Inside a valve actuator a deck separates the greased worm gear from the limit switches above. It also steadies the output shaft's upper end. Datum: the output's axis and the deck's seat on the housing; x/y in mm.
- Housing: M4 threads at 20/−46, 25/41, −79/±26; 4 mm dowels at −20/−46 and −76/0.
- Output bush: 28 mm, 10 long, its 35 mm flange below, seated at z = −7.2. Side load 1.8 kN, briefly 5.4 in a stall.
- Turn counter: a 4 mm pin at −42.7/0, its 76 mm wheel standing at z = 6. The distance to the output sets the gears' mesh.
- Switch plate: underside at z = 15.5, M4 screws at 33/33, −77/±36, 31/−36.
- Room: x −86 to 44, y −51.5 to 45.5. A pillar 9 wide at x = −32.5 reaches in to y = −43.
- −28 to 60 °C.
- 2,000 a year for ten years.

The deck has to hold a bush, a pin and a switch plate at three heights. Die-cast in A380, a 4 mm plate carries all of them on its own bosses, where sheet metal would need separate posts and a bush holder. Twenty thousand pieces pay for the die.

The bush sits in a boss that reaches 7.2 mm below the plate, with 4 mm of wall round it. A stall presses the seat with 5,400/(28 × 10) = 19 MPa, which is low. The screws clamp the deck and the dowels keep it from shifting sideways. With the brief's 4 mm dowels at −20/−46 and −76/0, the deck's holes do not withstand a stall. The worm pushes the output mainly along y, 48 mm to the side of these dowels' midpoint, and they are 72 mm apart. Each takes half of the 5.4 kN, and 5,400 × 48/72 = 3,600 N square to the line between them. At −20/−46 these two forces lie 39° apart and make √(2,700² + 3,600² + 2 × 2,700 × 3,600 × cos 39°) = 5,900 N. That is 5,900/(4 × 4) = 370 MPa, and the screws' friction takes off only about a third; A380 yields at 160. The deck therefore has holes for 5 mm dowels at 22/−44 and −31/38, on either side of the output and with nearly 4 mm of metal between hole and edge, and the screw at 20/−46 moves to −20/−46. The housing's designer is asked for these dowels, in lugs 10 mm wide that clear the worm wheel by 1 mm, and for the M4 thread at −20/−46 instead of 20/−46. The output is only 4.5 mm to the side of the new midpoint, so each dowel takes less than 3 kN, or 3,000/(5 × 4) = 150 MPa before friction. This is still to be tested in a stall.

The bush seat, the pin's hole and the 5.05 mm dowel holes are cut in one set-up. This keeps the 42.7 mm between the counter's axes true and the bush in line with the housing.

A low boss lifts the counter wheel 2 mm clear of the plate and gives the pin 6 mm of hold. Four posts, 8 mm across at the top, are tapped 8 mm deep for the switch plate. A notch in the front edge clears the pillar.

The model is in FreeCAD:

```python
"""Deck. Its seat on the housing, z = 0 in the brief, is at z = 83 here."""

import FreeCAD as App
import Part
from FreeCAD import Vector
from math import radians, sqrt, tan

PITCH = {3: 0.5, 4: 0.7, 10: 1.5, 12: 1.75, 20: 1.5}
RUN = 0.05
PLAY = 0.3  # end play of shafts
COVER_SCREWS = [(x, y) for y in (-47.5, 52.5) for x in (-95, -32.5, 58)]
PARTITION = 43
PIN_D = 4  # turn counter's pin
DOWEL_D = 5
DECK_Z = 83
DECK_T = 4
DECK_SCREWS = [(-20, -46), (25, 41), (-79, 26), (-79, -26)]
DECK_DOWELS = [(22, -44), (-31, 38)]  # on either side of the output, to share the push of a stall
UPPER_BUSH_D = 28
UPPER_BUSH_FLANGE_T = 1.5
OUTPUT_SHOULDER = 74
DECK_BOSS = OUTPUT_SHOULDER + PLAY + UPPER_BUSH_FLANGE_T
FINE_MODULE = 0.6
FINE_PINION = 17
FINE_WHEEL = 125
COUNTER_X = -FINE_MODULE * (FINE_PINION + FINE_WHEEL) / 2 - 0.1  # room for the acetal to grow when warm
COUNTER_Z = 89
PLATE_Z = 98.5
POSTS = [(33, 33), (-77, 36), (-77, -36), (31, -36)]
POST_SIZE = 4
POST_DEPTH = 8
UP = Vector(0, 0, 1)
DOWN = Vector(0, 0, -1)


def drill(z, places, d, depth):
    return [Part.makeCylinder(d / 2, depth, Vector(x, y, z - depth)) for x, y in places]


def tap_drill(size, depth):
    return round(size - PITCH[size], 1), depth + 2 * PITCH[size]


def tap(z, places, size, depth):
    return drill(z, places, size, depth) + drill(z, places, *tap_drill(size, depth))


def rounded(points, r, z, inset=0):
    """Wire through square corners, counterclockwise, rounded by r and then moved inwards."""
    points = [Vector(x, y, z) for x, y in points]
    arcs = []
    for i, p in enumerate(points):
        a = (points[i - 1] - p).normalize()
        b = (points[(i + 1) % len(points)] - p).normalize()
        centre = p + (a + b) * r
        convex = b.cross(a).z > 0
        radius = r - inset if convex else r + inset
        arcs.append((centre - b * radius, centre - (a + b) * (radius / sqrt(2)), centre - a * radius))
    edges = []
    for i, (start, middle, end) in enumerate(arcs):
        edges.append(Part.Arc(start, middle, end).toShape())
        edges.append(Part.LineSegment(end, arcs[(i + 1) % len(arcs)][0]).toShape())
    return Part.Wire(edges)


def drafted(points, r, z, height, draft):
    """Extrudes a rounded outline upwards; it narrows on its way by the draft."""
    inset = height * tan(radians(draft))
    return Part.makeLoft([rounded(points, r, z), rounded(points, r, z + height, inset)], True, True)


def bosses(z, places, r, height, draft=2, direction=UP):
    """Round bosses with the radius r at their top."""
    base = r + height * tan(radians(draft))
    return [Part.makeCone(base, r, height, Vector(x, y, z), direction) for x, y in places]


def deck_casting():
    x, y = COVER_SCREWS[1]
    top = DECK_Z + DECK_T
    outline = [(-84, -50.5), (x - 6, -50.5), (x - 6, y + 6), (x + 6, y + 6), (x + 6, -50.5), (PARTITION, -50.5), (PARTITION, 45), (-84, 45)]
    plate = drafted(outline, 2, DECK_Z, DECK_T, 3)
    added = bosses(top, POSTS, 4, PLATE_Z - top)
    added += bosses(top, [(COUNTER_X, 0)], 4.5, COUNTER_Z - top, 5)
    added += bosses(DECK_Z, [(0, 0)], UPPER_BUSH_D / 2 + 4, DECK_Z - DECK_BOSS, 3, DOWN)
    return plate.multiFuse(added).removeSplitter()


top = DECK_Z + DECK_T
holes = drill(top, [(0, 0)], UPPER_BUSH_D, 15)
holes += drill(top, DECK_SCREWS, 4.5, DECK_T)
holes += drill(top, DECK_DOWELS, DOWEL_D + RUN, DECK_T)
holes += drill(COUNTER_Z, [(COUNTER_X, 0)], PIN_D, COUNTER_Z - DECK_Z)
holes += tap(PLATE_Z, POSTS, POST_SIZE, POST_DEPTH)

part = deck_casting()
for hole in holes:
    part = part.cut(hole)

result = part.removeSplitter()
Part.show(result)
```
